Fitters reach the four plugs of two motors through an opening in the side of a robot's forearm. In service the opening must be shut against coolant mist.

Measured from the middle of the opening:

- Opening: 94 x 54 mm, corners of 10 mm radius.
- Flat face round it: 126 mm long, 92 high.
- Six M4 threads: at 0 and ±53 mm along the arm, each 35 mm above and below the middle.
- A 0.5 mm gasket lies under the cover.
- A moving conduit passes outside. Cover and screw heads together may stand at most 11 mm above the face.
- Load: a hand leaning on it with 100 N. The forearm swings fast, so low weight helps.
- The number needed is 3,000 a year.

A flat face and a low ceiling suit a plain plate. It is laser cut from 2 mm 5052 aluminium, which weighs a third of steel and stands up to coolant mist under its paint.

The plate measures 120 x 84 mm. That leaves 3 mm of the face free at each end and 4 mm above and below, so no edge overhangs. It overlaps the opening by 13 mm at the ends and 15 mm at the sides, which gives the gasket a broad seat. The screws stand 7 mm in from the edges, and the corners have a 7 mm radius round them.

Between the screw rows the plate spans 70 mm. A hand's 100 N in the middle of a strip as wide as the span causes about 100 x 70 / 4 / (70 x 2² / 6) = 38 MPa, far below yield. The six 4.5 mm holes leave M4 screws some play. With gasket and button heads it stands under 5 mm high.

The model, in OpenSCAD:

```openscad
// Forearm cover.

$fn = 96;

clear_m4 = 4.5;
sheet = 2;
hatch_size = [120, 84];
hatch_corner = 7;
hatch_screws = [for (x = [-53, 0, 53], y = [-35, 35]) [x, y]];

eps = 0.01;

// A rounded oblong of sheet with round holes of diameter d at the points.
module plate(size, thick, corner, points, d) {
    difference() {
        linear_extrude(thick)
            offset(r = corner)
                square([size[0] - 2 * corner, size[1] - 2 * corner], center = true);
        for (p = points)
            translate([p[0], p[1], -eps])
                cylinder(d = d, h = thick + 2 * eps);
    }
}

plate(hatch_size, sheet, hatch_corner, hatch_screws, clear_m4);
```
